- One of two springs that pull a pedal's jaw shut; this one sits on the crank side.
- Distances are from the jaw pin's axis; the pin is 4.3 mm thick.
- Length along the pin: 10.65 mm, between the nut plate's boss and the jaw's leg.
- One end pushes the nut plate forward and up from behind, at a point 4.8 mm to the rear and 8.1 mm up. This end lies next to the boss.
- The other end pushes forward and up behind a fixed tab, 7.2 mm ahead and 3 mm down, next to the jaw's leg.
- Wanted: about 800 N mm with the jaw shut at the middle setting, where the spring is wound 15 degrees. From the slackest setting to the tightest with the jaw open, the winding runs from 7.5 to 35 degrees.
- It works at every entry and release, in water and grit.
- 100,000 a year.

800 N mm at 15 degrees means about 53 N mm a degree, and the length along the pin is short. Stiffness grows with the cube of the wire's depth, so I wind flat wire on edge: 2.3 mm deep, 1.8 mm along the pin. Round 1.8 mm wire would be 3.5 times softer.

Just over four turns at a mean diameter of 9.2 mm give the rate: 206,000 x 1.82/121 = 3,100 N mm a radian. The pitch is 2.05 mm, since bending thickens the wire's inner edge and the turns mustn't bind. With that thickening the coil is about 10.3 mm long when free and 10.5 mm fully wound, inside the 10.65 mm.

Fully wound, the wire sees 1,890/1.59 = 1,190 MPa before any allowance for curvature. That calls for oil-tempered spring steel, stress-relieved after coiling, then plated and baked. The legs are straight and leave the coil at a tangent, so a wire former makes them without extra bends. Each runs 1 mm past its contact.

The model shows the spring free, with 1,452 degrees of turn between the legs. Fitted, with the jaw shut at the middle setting, it has 1,467. Coiled to that fitted shape it would give no torque there, so the tab's leg is drawn 15 degrees forward of its place behind the tab.

The model, in FreeCAD:

```python
"""Inner spring, drawn free: it is wound 15 degrees when fitted, with the jaw shut at the middle setting.

x runs to the rear, y along the jaw pin toward the crank, z up. The pin's axis is at x = 17.7, z = -0.5, and its middle at y = 0."""

from math import acos, atan2, cos, degrees, radians, sin, sqrt, tan
import FreeCAD as App
import Part
from FreeCAD import Vector

SHEET = 2
BEND_R = 3
PIN_X = 17.7
PIN_Z = -0.5


def polar(r, angle):
    return r * cos(radians(angle)), r * sin(radians(angle))


TAB_X = 13.5
TAB_Z = (-3.5, 0.5)
JAW_Z = 18.5
BACK_X = 18.9
BACK_SLOPE = 25
SCREW_UNDER = 6.6
NUT_DOWN = 4.4
NUT_T = 2.5
SETBACK = (BEND_R + SHEET) * tan(radians(BACK_SLOPE / 2))
BACK = App.Placement(Vector(BACK_X + SETBACK, 0, JAW_Z), App.Rotation(Vector(0, 1, 0), BACK_SLOPE))
ADJUSTER = BACK * App.Placement(Vector(0, 0, -SCREW_UNDER), App.Rotation(Vector(0, 1, 0), 90))
WING_UNDER = 2.2
PIN_D = 4.3
WIRE_W, WIRE_H, COILS, COIL_Y = 2.3, 1.8, 4, 3.15  # flat wire, wound on edge
COIL_PITCH = 2.05  # clears the wire's inner edge, which winding thickens by up to an eighth; drawn as a rectangle
COIL_R = 2 * WIRE_W
COIL = Vector(PIN_X, 0, PIN_Z) + Vector(1, 0, -1).normalize() * (COIL_R - (WIRE_W + PIN_D) / 2)  # the legs' load lays the coil against the pin


def tangent(point, radius, way):
    """A leg that touches point: where it leaves the coil, in degrees from x toward z, and its length."""
    reach = point - COIL
    return degrees(atan2(reach.z, reach.x) + way * acos(radius / reach.Length)) % 360, sqrt(reach.Length ** 2 - radius ** 2)


NUT_LEG = tangent(ADJUSTER.multVec(Vector(WING_UNDER, 0, NUT_DOWN + NUT_T)), COIL_R + WIRE_W / 2, 1)
TAB_LEG = tangent(Vector(TAB_X - BEND_R, 0, TAB_Z[0]), COIL_R + WIRE_W / 2, -1)
JAW_PRELOAD = 15  # degrees that the fitted spring is wound up; the free coil has so much less turn
COIL_ANGLE, LEG_PAST = 360 * COILS + TAB_LEG[0] - NUT_LEG[0] - JAW_PRELOAD, 1
COIL_LENGTH = COIL_PITCH * COIL_ANGLE / 360


def wire_section(angle, y):
    """The wire's rectangle, square to the coil's turn at an angle from x toward z."""
    x, z = polar(COIL_R, angle)
    out_x, out_z = polar(WIRE_W / 2, angle)
    middle = COIL + Vector(x, y, z)
    out = Vector(out_x, 0, out_z)
    side = Vector(0, WIRE_H / 2, 0)
    corners = [middle - side + out, middle + side + out, middle + side - out, middle - side - out]
    return Part.makePolygon(corners + corners[:1])


def leg(angle, y, length):
    """A straight leg along the coil's turn at an angle; a negative length runs backward."""
    x, z = polar(length, angle + 90)
    return Part.Face(wire_section(angle, y)).extrude(Vector(x, 0, z))


# From the tip behind the nut plate to the tip behind the frame's tab
helix = Part.makeHelix(COIL_PITCH, COIL_LENGTH, COIL_R, 0, True)
helix.Placement = (
    App.Placement(COIL + Vector(0, COIL_Y, 0), App.Rotation(Vector(1, 0, 0), -90))
    * App.Placement(Vector(0, 0, 0), App.Rotation(Vector(0, 0, 1), -NUT_LEG[0]))
)

nut_leg = leg(NUT_LEG[0], COIL_Y, -(NUT_LEG[1] + LEG_PAST))
coil = Part.Wire(helix).makePipeShell([wire_section(NUT_LEG[0], COIL_Y)], True, True)
tab_leg = leg(TAB_LEG[0] - JAW_PRELOAD, COIL_Y + COIL_LENGTH, TAB_LEG[1] + LEG_PAST)

result = coil.fuse(nut_leg).fuse(tab_leg)
Part.show(result)
```
